- Upright wall in an instrument that parts mains gear from gas lines and carries equipment on both sides; 60 N in all.
- Datum: x from the rear support, z from the lower supports' axis. Depth counts from the mains face toward the gas side.
- Supports: slotted rails whose faces stand 290 apart, at z 0 and 312. Their 6 mm slots run along the depth.
- The roof is at z 322; a duct lies below z −30.
- Mains side, where no edge may stand up beside the gear: three 281 mm equipment rails at z 8, 145 and 279; two wiring ducts at z 75.5 and 214.5. All take M4, the rails at x 23 and 279, the ducts at x 44 and 255.
- Gas side: valve island (M4, x 218, z 124 and 246); circuit board (M3, ±45 by ±30 about x 98, z 265); air switch (M3, x 53 and 123, z 50).
- Signal cables cross into the upper duct at x 26, 166 and 274. The contactor's control wires cross at x 201.5, z 55, in a 12 mm grommet hole.
- A cable and an air tube pass the rear edge at depth 12, z 22 and 119.5.
- Two M4 earth studs stand on the gas side, at x 36, z −4 and at x 90, z 3.
- Push-in cable tie mounts take 4.8 mm holes: on the gas side at x 28, z 119.5 and at x 166, z 113, 180 and 251; at depth 16 by the rear support at z 70, and by the front one at z 70 and 160.
- 30 a year.

No edge may stand up on the mains side, so both side flanges fold toward the gas side. They also stiffen the 2 mm sheet and bring the fixing to the supports' slots: four M4 screws at depth 16 carry the 60 N.

It is aluminium 5052, cut by laser and folded, 289.5 wide and 333 high. It runs from z −13 to 320, 2 short of the roof.

The supports stand 290 apart, so a plate of that width, folded 0.3 too wide, wouldn't go in. At 289.5 ±0.3 it has at least 0.2 of play, and the screws draw the flanges out to the rails.

Equipment sits on both faces, where no hand reaches a loose nut. Rails, ducts, island and switch therefore screw into clinch nuts, and the board stands on pressed-in standoffs. All their holes are cut in the flat.

Three 17 mm holes with grommets take the signal cables straight into the upper duct. The rear flange has two notches, from depth 8 to its edge, where the cable and the air tube pass.

The metal is left bare, so earth studs need no masking.

The model, in FreeCAD:

```python
"""Electrics plate. Parts the gas side from the electrics.

It lies on its mains face: x is the brief's x + 22, y is the brief's z + 575, and z is the depth.
"""

import FreeCAD as App
import Part
from FreeCAD import Vector

HEIGHT = 901
T = 2  # the sheet, and the inside radius of its bends
BEND = 2 * T
COVER_R = 4
SMALL = 20
ROOF_Z = HEIGHT - 2 * T
UPPER_X = (T + SMALL / 2, 322)
TOP_Z, MID_Z = ROOF_Z - SMALL / 2, 575
GASKET = 0.7
CLEAR = {3: 3.4, 4: 4.5, 5: 5.5, 6: 6.6}
CLINCH = {3: 4.2, 4: 5.4, 5: 6.4}
STUD_HOLE = 4
GROMMET_HOLE = 12
LOOM_HOLE = 17
AIR_ELBOW_Z = 7
STICK_Y = (-84, -28, 28)  # nitrogen and two reactants, one behind another
VALVE_HALF = 35.3
MFC_HALF = 74.5
MFC_Z = 584
STICK_PITCH = MFC_HALF + GASKET + VALVE_HALF
GAS_AIR_PORT = (21, 33)
PLATE_PLAY = 0.25  # at each side, so that a plate folded 0.3 too wide still goes in
PLATE_X = (UPPER_X[0] + SMALL / 2 + PLATE_PLAY, UPPER_X[1] - SMALL / 2 - PLATE_PLAY)
PLATE_Z = (562, 895)
PLATE_FLANGE, PLATE_SCREW, PLATE_NOTCH = 20, 16, 16
DIN_X = 30
DIN_L = 281
DIN_Z = (583, 720, 854)
TRUNK_Z = (650.5, 789.5)
SWITCH_X = 110
SWITCH_Z = 625
SWITCH_D = 58
ISLAND_X = 240
ISLAND_Z = 760
BOARD_X = 120
BOARD_Z = 840
BOARD_W = 100
BOARD_H = 70
MOUNT_HOLE = 4.8
XY = App.Placement()
YZ = App.Placement(Vector(0, 0, 0), App.Rotation(Vector(1, 1, 1), 120))


def both(size, about=0):
    return about - size, about + size


def grid(us, vs):
    """Every combination of the coordinates; each is a number or several."""
    us, vs = [a if isinstance(a, (tuple, list)) else (a,) for a in (us, vs)]
    return [(u, v) for u in us for v in vs]


PLATE_GROMMET = (223.5, 630)
DUCT_GROMMETS = grid((48, 188, 296), TRUNK_Z[1])  # from the gas side into the upper duct: rear loom, valve board, front loom
PLATE_MOUNTS, FLANGE_MOUNTS_Z = [*grid(188, (826, 755, 688)), (50, 694.5)], (645, 735)
STICK_WAYS = [y + GAS_AIR_PORT[0] + AIR_ELBOW_Z for y in STICK_Y]
STICK_GLANDS, STICK_GROMMETS = grid(STICK_WAYS, MFC_Z + 13), grid(STICK_WAYS, MFC_Z + STICK_PITCH)
PLATE_EARTH = (58, 571)
BOND_STUD = (112, 578)
DIN_HOLES_X = (15, DIN_L - 10)
TRUNK_HOLES_X = (36, DIN_L - 34)
ISLAND_HOLES, SWITCH_HOLES = grid(0, both(61)), grid(both(SWITCH_D / 2 + 6), 0)
BOARD_HOLES = grid(both(BOARD_W / 2 - 5), both(BOARD_H / 2 - 5))


def trough(x0, x1, y0, y1, z0, z1, radius):
    """A block with its two long bottom edges rounded."""
    box = Part.makeBox(x1 - x0, y1 - y0, z1 - z0, Vector(x0, y0, z0))
    edges = [e for e in box.Edges if e.BoundBox.YLength > 1 and e.BoundBox.ZMax < z0 + 1]
    return box.makeFillet(radius, edges)


def drill(d, z0, z1, at, on=XY):
    axis = on.Rotation.multVec(Vector(0, 0, 1))
    return [Part.makeCylinder(d / 2, z1 - z0, on.multVec(Vector(u, v, z0)), axis) for u, v in at]


def slab(w, h, corner, x0, x1, at):
    """Blocks along x with rounded corners, centred on points (y, z)."""
    blocks = []
    for y, z in at:
        box = Part.makeBox(x1 - x0, w, h, Vector(x0, y - w / 2, z - h / 2))
        blocks.append(box.makeFillet(corner, [e for e in box.Edges if e.BoundBox.XLength > 1]))
    return blocks


x0, x1, (z0, z1) = PLATE_X[0] + BEND, PLATE_X[1] - BEND, PLATE_Z
top = BEND + PLATE_FLANGE
notches = grid((STICK_GLANDS[-1][1], STICK_GROMMETS[-1][1]), top)  # for the last stick's cable and air tube

plate = trough(PLATE_X[0], PLATE_X[1], z0, z1, 0, top, BEND)
plate = plate.cut(trough(PLATE_X[0] + T, PLATE_X[1] - T, z0, z1, T, top, T))

cuts = drill(CLEAR[4], *PLATE_X, grid((MID_Z, TOP_Z), PLATE_SCREW), YZ)
cuts += slab(PLATE_NOTCH, 2 * PLATE_NOTCH, COVER_R, 0, x0, notches)
cuts += drill(MOUNT_HOLE, 0, x0, [(FLANGE_MOUNTS_Z[0], PLATE_SCREW)], YZ)
cuts += drill(MOUNT_HOLE, x1, PLATE_X[1], grid(FLANGE_MOUNTS_Z, PLATE_SCREW), YZ)
cuts += drill(CLINCH[4], 0, T, grid([DIN_X + x for x in DIN_HOLES_X], DIN_Z) + grid([DIN_X + x for x in TRUNK_HOLES_X], TRUNK_Z))
cuts += drill(CLINCH[4], 0, T, [(ISLAND_X + u, ISLAND_Z + v) for u, v in ISLAND_HOLES])
cuts += drill(CLINCH[3], 0, T, [(BOARD_X + u, BOARD_Z + v) for u, v in BOARD_HOLES])
cuts += drill(CLINCH[3], 0, T, [(SWITCH_X + u, SWITCH_Z + v) for u, v in SWITCH_HOLES])
cuts += drill(STUD_HOLE, 0, T, [PLATE_EARTH, BOND_STUD])
cuts += drill(GROMMET_HOLE, 0, T, [PLATE_GROMMET])
cuts += drill(LOOM_HOLE, 0, T, DUCT_GROMMETS)
cuts += drill(MOUNT_HOLE, 0, T, PLATE_MOUNTS)

result = plate.cut(cuts).removeSplitter()
Part.show(result)
```
